Behind a rover's side wall, this part carries one wheel's bearing housing and passes its load to the frame. Datum: the axle's centre and the frame's outer face.

- Frame rails, 4 mm thick, cover that face from 30 to 65 mm below the axle and from 184 to 219 mm above. Their inward flanges fill the outer 4 mm of each band. M4 screws pass at x ±22, 41 below and 195 above.
- Housing: a 44 mm spigot enters 1.9 mm; four M5 on a 58 mm circle, at 45°. The 32 mm bearing must stop 2 mm behind the face; a 23 mm clip turns behind it.
- Wall sheet: M4 at x ±11, 166 above.
- Motor bracket, inside: M5 at (±43, ±14) and two 4 mm dowels at (±43, 0).
- Room: 65 mm to each side.
- Load: 550 N upward, 57 mm outside the face.

20 a year.

The wheel's load tries to tip the housing, so the plate spans both rails and takes that moment as a couple between them. About its middle the moment is 550 × 60 = 33 N m, or 140 N at each rail over 236 mm.

I use 6 mm 6061-T6. Both ends are rebated by 4 mm, so the plate laps behind the rails while its middle stays flush with them for the wall sheet. It is 104 mm wide round the axle and 64 mm above, with a 36 mm slot to save weight. Where the two legs beside the slot become narrowest, the stress is about 95 MPa.

A 2 mm deep recess centres the spigot. The 28 mm bore inside it leaves a ledge that stops the bearing and lets the clip turn.

The outline is laser-cut. Rebates, recess and dowel holes are milled in one set-up, so that motor and axle share one centre.

The model, in build123d:

```python
"""Axle plate."""

import math
from functools import cache
from build123d import *

SIDES = (-1, 1)
DOWN = (0, 0, -1)
UP = (0, 0, 1)
CLEAR = {2.2: 2.5, 2.9: 3.2, 3: 3.4, 4: 4.5, 5: 5.5, 6: 6.6, 8: 9}  # clearance hole for each screw
HALF_H = 142
MID_Z = 205
FRAME_BOTTOM, FRAME_TOP = MID_Z - HALF_H, MID_Z + HALF_H
LEG = 35
WEB = 4
AXLE_PLATE = 6
SEAM = 24
BUTT_GAP = 0.2
PAIR = 22  # half the pitch of the screw pairs along the side rails
TYRE_R = 128
AXLE_PLATE_HALF, AXLE_PLATE_NECK, AXLE_PLATE_BORE, AXLE_RECESS = 52, 32, 28, 2
AXLE_TOP_SCREW = (11, 294)
HOUSING_D = 44
FLANGE_PCD = 58
BRACKET_SCREW = (43, 14)
DOWEL_D = 4


def at(origin, z_dir=UP, x_dir=None):
    """A place with its z axis along z_dir."""
    return Location(Plane(origin=origin, z_dir=z_dir, x_dir=x_dir))


def span(size):
    return -size / 2, size / 2


def four(x, y):
    """The four corners of a centred pattern."""
    return [(a * x, b * y) for a in SIDES for b in SIDES]


def circle_of(pcd, count=4, start=45):
    return [(pcd / 2 * math.cos(a := math.radians(start + k * 360 / count)), pcd / 2 * math.sin(a)) for k in range(count)]


def outline(*corners, mode=Mode.ADD):
    """A polygon in the open sketch; a third number rounds that corner."""
    points = [c[:2] for c in corners]
    turn = sum(a[0] * b[1] - a[1] * b[0] for a, b in zip(points, points[1:] + points[:1]))
    with BuildSketch() as shape:
        Polygon(*(points if turn > 0 else points[::-1]), align=None)
        for x, y, radius in (c for c in corners if len(c) == 3 and c[2]):
            fillet(shape.vertices().sort_by_distance((x, y, 0))[0], radius)
    add(shape.sketch, mode=mode)


def circles(points, d, mode=Mode.SUBTRACT):
    """Round holes in the open sketch."""
    with Locations(*points):
        Circle(d / 2, mode=mode)


def slab(x, y, z, radius=0, mode=Mode.ADD):
    """A block between limits, with its upright edges rounded."""
    with BuildSketch(Plane.XY.offset(z[0])) as plan:
        outline((x[0], y[0], radius), (x[1], y[0], radius), (x[1], y[1], radius), (x[0], y[1], radius))
    extrude(plan.sketch, z[1] - z[0], dir=UP, mode=mode)


def boss(points, along, d, length, mode=Mode.ADD):
    with Locations(*[at(p, along) for p in points]):
        Cylinder(d / 2, length, align=(Align.CENTER, Align.CENTER, Align.MIN), mode=mode)


def bore(points, along, d, depth):
    boss(points, along, d, depth, Mode.SUBTRACT)


def lifted(points, z):
    return [(x, y, z) for x, y in points]


RIB_REACH = HALF_H - LEG - BUTT_GAP


def raised(points, by=MID_Z):
    return [(u, v + by) for u, v in points]


AXLE_PLATE_LOW, AXLE_PLATE_HIGH = FRAME_BOTTOM + WEB + 1 - TYRE_R, FRAME_TOP - WEB - 1 - TYRE_R
REBATE_LOW, REBATE_HIGH = MID_Z - RIB_REACH - TYRE_R, MID_Z + RIB_REACH - TYRE_R
AXLE_PLATE_BOLTS = raised(four(PAIR, HALF_H - SEAM), MID_Z - TYRE_R)
AXLE_PLATE_M4 = [(s * AXLE_TOP_SCREW[0], AXLE_TOP_SCREW[1] - TYRE_R) for s in SIDES]
AXLE_PLATE_M5 = circle_of(FLANGE_PCD) + four(*BRACKET_SCREW)
DOWELS = [(s * BRACKET_SCREW[0], 0) for s in SIDES]


@cache
def make_axle_plate():
    half = [(AXLE_PLATE_HALF, AXLE_PLATE_LOW, 4), (AXLE_PLATE_HALF, 36, 10), (AXLE_PLATE_NECK, 80, 20), (AXLE_PLATE_NECK, AXLE_PLATE_HIGH, 4)]
    with BuildPart() as part:
        with BuildSketch():
            outline(*half, *[(-x, y, r) for x, y, r in half[::-1]])
            Circle(AXLE_PLATE_BORE / 2, mode=Mode.SUBTRACT)
            circles(AXLE_PLATE_BOLTS, CLEAR[4])
            circles(AXLE_PLATE_M4, 4)
            circles(AXLE_PLATE_M5, 5)
            with Locations((0, 100)):
                SlotOverall(108, 36, rotation=90, mode=Mode.SUBTRACT)
        extrude(amount=-AXLE_PLATE)
        for ends in ((AXLE_PLATE_LOW, REBATE_LOW), (REBATE_HIGH, AXLE_PLATE_HIGH)):
            slab(span(2 * AXLE_PLATE_HALF), ends, (-WEB, 0), mode=Mode.SUBTRACT)
        bore([(0, 0, 0)], DOWN, HOUSING_D, AXLE_RECESS)
        bore(lifted(DOWELS, 0), DOWN, DOWEL_D, AXLE_PLATE)
    return part.part


result = make_axle_plate()
```
